Design the cover that closes the outer side of a wheel's gear case and holds one end of the intermediate shaft. There are four on each snow plough robot, 800 a year.

Datum: the case's machined pad, square to the shaft; outward is positive.
- The pad is aluminium, 120 mm across and 8 mm thick, with a 44 mm bore on the shaft's axis.
- A 6002 bearing (32 mm outside, 9 mm wide) sits on the shaft from −7 to +2 mm. Its outer ring must slide in by hand.
- The bearing's radial load reaches 1.2 kN at the motor's peak torque.
- A round housing, 68 mm across at its foot, stands 96 mm from the shaft's axis.
- The tyre's side runs 62 mm outside the pad.
- The case holds grease; outside are slush, salt and −20 °C. The part is in plain view.

The bearing reaches 7 mm into the case, so the cap carries it in a spigot. The spigot measures 43.96 mm in the 44 mm bore and centres the shaft. The bearing's seat is 32.015 mm, an easy slide for the outer ring, and 9 mm deep. That leaves a 6 mm wall round it, and 1.2 kN on 32 × 9 mm is only 4 MPa.

Behind the outer ring's seat a 1 mm relief keeps the turning inner ring off the floor, and 4 mm of metal remains outside.

The flange is 120 mm across, like the pad, and 7 mm thick, with a 3 mm chamfer. Four M5 screws on a 96 mm circle find 7 mm of thread in the pad. Flange sealant between cap and pad keeps the grease in and the slush out; the screws' holes run through to the grease, so their threads are set in thread-locker.

All the working faces are round about one axis, so the cap is turned from 6061-T6. Spigot and seat are cut in one chucking, which keeps them concentric. It is left bare: salt will dull 6061, but hardly weaken it.

CAD program (CadQuery, mm):

```python
"""Gear cap. The bright round cover in the wheel arch; it carries the layshaft's outer bearing. z runs outward along the shaft's axis, and the case's pad lies at z = 54."""

import cadquery as cq

CLEAR = {3: 3.4, 4: 4.5, 5: 5.5, 6: 6.6, 8: 9, 10: 11, 12: 13.5, 16: 17.5}  # ISO 273
LEAD = 0.5  # lead-in chamfer
SLIP = 0.04
EASY = 0.015
PAD_TOP = 54
RELIEF = 1
BEARINGS = {"6205": (25, 52, 15, 33.6), "6005": (25, 47, 12, 32), "6002": (15, 32, 9, 20.4)}  # bore, outside, width, inner ring
LAY_BEARING_Z = 47
GEAR_CAP_D, GEAR_CAP_T, GEAR_CAP_SPIGOT_D, GEAR_CAP_CIRCLE = 120, 7, 44, 96

SEATS = {name: outside + EASY for name, (_, outside, _, _) in BEARINGS.items()}


def turned(*profile):
    """The half section through (diameter, z), revolved about z."""
    return cq.Workplane("XZ").polyline([(d / 2, z) for d, z in profile]).close().revolve(360, (0, 0), (0, 1))


seat, width = SEATS["6002"], BEARINGS["6002"][2]
spigot, floor, top = GEAR_CAP_SPIGOT_D - SLIP, LAY_BEARING_Z + width, PAD_TOP + GEAR_CAP_T
cap = turned((0, top), (GEAR_CAP_D - 6, top), (GEAR_CAP_D, top - 3), (GEAR_CAP_D, PAD_TOP), (spigot, PAD_TOP), (spigot, LAY_BEARING_Z + LEAD), (spigot - 2 * LEAD, LAY_BEARING_Z),
             (seat + 2 * LEAD, LAY_BEARING_Z), (seat, LAY_BEARING_Z + LEAD), (seat, floor), (seat - 6, floor), (seat - 6, floor + RELIEF), (0, floor + RELIEF))
screws = (
    cq.Workplane("XY", origin=(0, 0, PAD_TOP))
    .polarArray(GEAR_CAP_CIRCLE / 2, 45, 360, 4)
    .circle(CLEAR[5] / 2)
    .extrude(GEAR_CAP_T)
)

result = cap.cut(screws)
```
